Two equal spacer collars sit on a ball screw's 14.99 mm journal, one on each side of the thrust bearings, which makes 4,000 a year. Each fills a 7.5 mm gap.

Measure from the end away from the bearings. That end meets the screw's shoulder, 17.5 mm in diameter, or a lock nut's 20 mm boss. The other end presses on a bearing's inner ring, 15 mm inside and 20.4 mm outside, and must not touch anything further out. The collar also carries the lip of a 20 mm shaft seal. The seal is 4 mm wide and starts 0.7 mm from the datum end at one collar and 1.3 mm at the other. The support is pushed on over the collar, or the collar into the support, so the lip meets the bearing's end first.

It carries 4.5 kN at worst, on top of the lock nut's clamping, and turns in grease with some dirt outside.

One turned piece does two jobs here: spacer and seal track. It is C45, turned from bar, with both faces ground parallel so that clamping doesn't bend the journal, and with the outside ground for the lip.

The track is 20 mm in diameter and runs from 0.5 to 5.5 mm, which covers the seal's width in both places. Over the last 2 mm the collar tapers to 18 mm. This nose opens the lip gently as the two slide together, and keeps the pressing face well inside the inner ring's 20.4 mm.

The smallest contact is at the screw's shoulder: from 15.05 to 17.5 mm there are 63 mm², so 4.5 kN adds 72 MPa to the clamping stress. The bore of 15.05 mm slides on the journal with 0.06 mm to spare.

I leave the steel unhardened to save a heat treatment. The price is that dirt under the lip will wear a line in the track sooner.

The part in CadQuery (millimetres):

```python
"""Collar. Its nose enters the seal and bears on the inner ring."""

import cadquery as cq

EDGE = 0.5
COLLAR_D, COLLAR_BORE, COLLAR_L = 20, 15.05, 7.5
COLLAR_NOSE_D, COLLAR_NOSE_L = 18, 2  # DIN 3760 lead-in for the seal's lip


def section(points):
    """Half section of a turned piece, from (diameter, z) pairs."""
    return cq.Workplane("XZ").polyline([(d / 2, z) for d, z in points]).close()


collar = section([(COLLAR_BORE, 0), (COLLAR_D - 2 * EDGE, 0), (COLLAR_D, EDGE), (COLLAR_D, COLLAR_L - COLLAR_NOSE_L),
                  (COLLAR_NOSE_D, COLLAR_L), (COLLAR_BORE, COLLAR_L)]).revolve(360, (0, 0, 0), (0, 1, 0))

result = collar
```
